The travel winch winds 6 mm wire rope on this barrel. Datum z = 0 is the inner face of the motor-side support; the other support's inner face is at z = 200.

- Bearings: 40 mm bore, 15 mm wide, at z = -15 to 0 and 200 to 215.
- Reducer: a hollow hexagon 32.1 mm across flats, from z = 217 to 262, delivers up to 360 N m.
- Drive shaft: a 12 mm hexagon runs right through the barrel from motor to reducer, at 90 times its speed.
- Rope discs: 160 mm diameter, 10 mm thick, bored 58.4 mm, welded on 2 mm clear of each support.

The drum must hold 171 turns, with two rope diameters of disc showing above the last layer. The rope's dead end has to be fixed without a lump under the first layer. It works in rain and spray. Forty a year.

One piece has to carry bearings, discs, rope and torque in line, so I turn it from S355, which also welds to the discs.

The rope surface is 64 mm in diameter and 176 mm long. It takes 29 turns a layer, so 171 turns need six layers and reach 136 mm. That leaves 12 mm under the 160 mm discs, the two rope diameters asked for. The discs sit on 58 mm seats against 3 mm shoulders. The 40 mm journals are ground after welding, which would otherwise pull them out of line.

A 20 mm bore clears the drive shaft's corners by 3 mm. The end is milled to a 32 mm hexagon, 45 mm long; 360 N m gives about 66 MPa there. The rope's end goes into a 6.5 mm cross hole, and an M8 set screw sunk in the surface clamps it.

The model, in FreeCAD:

```python
"""Winch barrel. Hollow, for the drive shaft; the reducer turns it by its hexagon. z = 0 is the inner face of the motor's support."""

import math

import FreeCAD as App
import Part
from FreeCAD import Vector

PITCH = {3: 0.5, 4: 0.7, 5: 0.8, 6: 1, 8: 1.25, 10: 1.5, 12: 1.75, 16: 2}  # ISO 261 coarse
TIGHT = 0.01  # on a bearing journal, k6
SUPPORT_T = 25
SUPPORT_X = (-30, 195)
WINCH_BEARING = (40, 68, 15)  # 6008
TIE_L = SUPPORT_X[1] - SUPPORT_X[0] - SUPPORT_T
BARREL_D, BARREL_BORE, BARREL_SEAT, BARREL_SHOULDER, BARREL_HEX = 64, 20, 58, 47, (32, 45)
WINCH_CHEEK_T = 10
DRUM_GAP = 2
ANCHOR_X, ANCHOR_Z, ANCHOR_D, ANCHOR_THREAD = 20, 23, 6.5, 14.5  # cross hole for the rope's dead end
CLEAR = 1  # cutters start this far outside the part


def half_section(points):
    """A turned piece's section through (diameter, z) or (diameter, z, chamfer)."""
    corners = [Vector(p[0] / 2, 0, p[1]) for p in points]
    outline = []
    for i, p in enumerate(points):
        corner = corners[i]
        if len(p) == 3:
            for neighbour in (corners[i - 1], corners[(i + 1) % len(corners)]):
                outline.append(corner + (neighbour - corner).normalize() * p[2])
        else:
            outline.append(corner)
    return Part.Face(Part.makePolygon(outline + outline[:1]))


def hexagon(across_flats, z=0):
    r = across_flats / 2 / math.cos(math.pi / 6)
    corners = [Vector(r * math.cos(i * math.pi / 3), r * math.sin(i * math.pi / 3), z) for i in range(6)]
    return Part.Face(Part.makePolygon(corners + corners[:1]))


def tapped(point, size, direction, depth):
    """Cutters of a blind tapped hole, drilled three pitches deeper than its thread."""
    start = point - direction * CLEAR
    drill = size - PITCH[size]
    return [
        Part.makeCylinder(size / 2, depth + CLEAR, start, direction),
        Part.makeCylinder(drill / 2, depth + 3 * PITCH[size] + CLEAR, start, direction),
    ]


journal, width = WINCH_BEARING[0] + TIGHT, WINCH_BEARING[2]
near, far, (flats, end_l) = DRUM_GAP + WINCH_CHEEK_T, TIE_L - DRUM_GAP - WINCH_CHEEK_T, BARREL_HEX

section = half_section([(0, -width), (journal, -width, 1), (journal, 0), (BARREL_SHOULDER, 0), (BARREL_SHOULDER, DRUM_GAP),
                        (BARREL_SEAT, DRUM_GAP, 0.5), (BARREL_SEAT, near), (BARREL_D, near), (BARREL_D, far), (BARREL_SEAT, far),
                        (BARREL_SEAT, TIE_L - DRUM_GAP, 0.5), (BARREL_SHOULDER, TIE_L - DRUM_GAP), (BARREL_SHOULDER, TIE_L), (journal, TIE_L),
                        (journal, TIE_L + width, 0.5), (0, TIE_L + width)])
barrel = section.revolve(Vector(0, 0, 0), Vector(0, 0, 1), 360)
barrel = barrel.fuse(hexagon(flats, TIE_L + width).extrude(Vector(0, 0, end_l))).removeSplitter()

cutters = [
    Part.makeCylinder(BARREL_BORE / 2, TIE_L + 2 * width + end_l + 2 * CLEAR, Vector(0, 0, -width - CLEAR)),
    Part.makeCylinder(ANCHOR_D / 2, BARREL_D + 2 * CLEAR, Vector(ANCHOR_X, -BARREL_D / 2 - CLEAR, ANCHOR_Z), Vector(0, 1, 0)),
]
cutters += tapped(Vector(BARREL_D / 2, 0, ANCHOR_Z), 8, Vector(-1, 0, 0), ANCHOR_THREAD)
for cutter in cutters:
    barrel = barrel.cut(cutter)

result = barrel.removeSplitter()
Part.show(result)
```
